We need the middle section of a 60 mm servo motor's body, 20,000 a year. It grips the wound stator, passes 3.82 N m of peak torque and carries the winding's heat away.

Measure from the front joint face and the motor's axis; angles run anticlockwise, seen from the rear, and 90° is the top.

- Stator core: steel ring of twelve segments, 54.09 mm outside, from 9 to 64 mm. It must stay tight at 100 °C.
- End castings: spigots of 53.97 mm enter 2 mm at each end. The rear joint face is at 75.5 mm. Both castings are 60 mm square.
- Four M3 tie bolts run right through at 30 mm radius, at 59.5° and every 90° on.
- The customer's M5 screws, with 8.5 mm heads, must pass along the outside at 35 mm radius, 45° and every 90° on.
- Leads leave at the top through a rubber lining 13 mm across and 4 mm long, ending at the rear face.

The outside meets coolant splash.

Everything here but the lead opening runs straight through, so the piece is an extrusion in 6063-T6, sawn, faced and bored. A casting this long would need draft in the bore. Aluminium also carries the heat.

The bore is 54.00 mm, and the frame goes on hot. Between 20 and 100 °C it outgrows the steel core by 54 x 80 x 11.5e-6 = 0.05 mm, so 0.04 of the 0.09 mm grip remains. The same bore takes both spigots, with a 0.3 mm chamfer to start them.

Each corner has a flute with walls 19.5 mm from the centre lines and a 5.5 mm hollow, which clears the M5 heads by about 0.9 mm. The two lobes beside it have room for a bolt hole: 3.3 mm wide, with 1.35 mm of wall to the bore. On the flats the wall is 3 mm.

The lead window is milled from the rear edge, 13 mm wide and 4 mm deep with 1.6 mm corners. Being open to the rear, it lets the stator's leads be laid in sideways. The outside is painted.

The model, in build123d:

```python
"""Stator frame."""

from build123d import *

LEAD_IN = 0.3
CLEAR = {2: 2.4, 3: 3.3}
SIDE = 60
FLUTE_WALL, FLUTE_R, LOBE_R = 19.5, 5.5, 2.5
FRAME_AT = 12.5
PLATE_AT = 88
LOBE_A = 59.5
BOLT_R = 30
FRAME_BORE = 54
WINDOW_L, WINDOW_W, WINDOW_R = 4, 13, 1.6  # lead window, open to the rear


def fluted_outline(z, inset=0):
    """The square section of the body, with a flute for a mounting screw in each corner."""
    side, wall = SIDE - 2 * inset, FLUTE_WALL - inset
    with BuildSketch(Plane.XY.offset(z)) as outline:
        Rectangle(side, side)
        with GridLocations(2 * wall + side, 2 * wall + side, 2, 2):
            RectangleRounded(side, side, FLUTE_R + inset, mode=Mode.SUBTRACT)
        fillet([v for v in outline.vertices() if max(abs(v.X), abs(v.Y)) > side / 2 - 0.01], LOBE_R - inset)
    return outline.sketch


length = PLATE_AT - FRAME_AT
with BuildPart() as frame:
    extrude(fluted_outline(0), amount=length)
    Hole(FRAME_BORE / 2)
    chamfer(frame.edges().filter_by(GeomType.CIRCLE).group_by(SortBy.RADIUS)[-1], LEAD_IN)
    with PolarLocations(BOLT_R, 4, LOBE_A):
        Hole(CLEAR[3] / 2)
    with BuildSketch(Plane.XZ.offset(-SIDE / 2)), Locations((0, length)):
        RectangleRounded(WINDOW_W, 2 * WINDOW_L, WINDOW_R)
    extrude(amount=SIDE / 4, mode=Mode.SUBTRACT)

result = frame.part
```
